The rolled steel frame of a 300 kW alternator needs a front end that can be bolted to a cast adaptor and centred on it.

- The frame's inside diameter is 520.1 mm; the new piece sits inside it, level with the frame's front edge, and stays there for good.
- The adaptor has a spigot of 479.9 mm diameter, 4 mm long.
- Eight M10 screws come through the adaptor on a 500 mm circle, the first 22.5° off the horizontal. They reach 15 mm past the joint.
- The spigot sets the rotor's air gap of 2.5 mm, so it must run true with the stator's seats inside the frame.
- Rated torque across the joint is 2100 N·m.
- Sixty a year.

Welding will pull any ring out of round, and this one has to centre a rotor with a 2.5 mm gap. So the order of work matters more than the shape.

The ring is cut by laser from 19 mm S235 plate, with its bore left small. Its eight holes are drilled and tapped in a jig. Only after it is welded into the frame is the bore turned to 480 mm, in line with the stator's seats. It then fits the spigot with 0.1 mm of play. The ring's front face and the frame's edge are skimmed in the same setting, since the weld warps them too, and a spigot 4 mm long can't hold the adaptor square. A skim of 1 mm leaves 18 mm of plate.

The plate's thickness gives the screws their full 15 mm of thread, one and a half diameters, which suits mild steel. The ring is 19.5 mm wide, and the screw circle runs close to its middle, with 5 mm of metal inside the holes.

A laser-cut ring as large as the frame's bore of 520.1 mm won't go into a rolled frame, for want of room. So its outside is 519 mm. That leaves a gap of about 0.6 mm all round, which the weld bridges, and 4.5 mm of metal outside the holes. Shims in the gap keep the ring central while it is tacked. Pushed to one side, it would carry its tapped holes 0.56 mm off, and an M10 screw has only 0.5 mm to each side in the adaptor's 11 mm holes.

Torque is a light load: 2100 / 0.25 / 8 = 1.05 kN at each screw.

CAD program (CadQuery, mm):

```python
"""Barrel ring."""

import cadquery as cq

T79 = 7.94
T190 = 19.05

BARREL_R = 268
BARREL_BORE = BARREL_R - T79
WELD_GAP = 0.56  # all round, so that the ring goes into the rolled frame
RING_BORE = 480

result = (
    cq.Workplane("YZ")
    .circle(BARREL_BORE - WELD_GAP)
    .circle(RING_BORE / 2)
    .extrude(T190)
    .cut(
        cq.Workplane("YZ")
        .polarArray(500 / 2, 22.5, 360, 8)
        .circle(10 / 2)
        .extrude(T190)
    )
)
```
